- Holds a forward-pointing target rod on an overhead transporter, so that the machine ahead can measure its distance.
- Stands on a carriage lid, 100 mm wide and 8 mm thick, welded on, with its centre 50 mm behind the lid's front edge.
- Rod: M16, 330 mm long, level and parallel to the rails, axis 45 mm above the lid. It must be adjustable lengthwise and locked by one nut, 24 mm across flats.
- Rod and plastic disc together weigh about half a kilogram. Expect knocks during service.
- A sounder's foot begins about 120 mm behind the post's centre.
- Air is wet and acidic; 20 a year.

A folded bracket would need two nuts and would shake with a rod this long. A solid post can hold the thread itself, so I saw 35 mm square S235 bar to 62.5 mm and weld it upright on the lid.

The M16 thread runs right through the 35 mm, more than two diameters, so the rod is held straight by its thread and a single nut locks it. The bar leaves 9.5 mm of steel on each side of the hole, and the top stands 17.5 mm above the rod's axis, the same as half the bar's width.

At 45 mm above the lid the nut's corners, 14 mm from the axis, turn well clear of the weld. Sawing, one drilled and tapped hole and tumbling are all the work in it. It is painted with the carriage.

The model, in build123d:

```python
"""Feeler post."""

from build123d import *

FEELER_RISE = 45
FEELER_POST = 35
FEELER_D = 16
ON = (Align.CENTER, Align.CENTER, Align.MIN)
BACK = (0, 1, 0)
UP = (0, 0, 1)


def facing(point, way, x_dir=None):
    """A place whose z axis points that way."""
    return Plane(point, x_dir=x_dir, z_dir=way).location


def drill(d, points, way=UP, reach=100):
    """Holes that reach so far to both sides of their points."""
    with Locations(*[facing(point, way) for point in points]):
        Cylinder(d / 2, 2 * reach, mode=Mode.SUBTRACT)


with BuildPart() as post:
    Box(FEELER_POST, FEELER_POST, FEELER_RISE + FEELER_POST / 2, align=ON)
    drill(FEELER_D, [(0, 0, FEELER_RISE)], BACK)

result = post.part
```
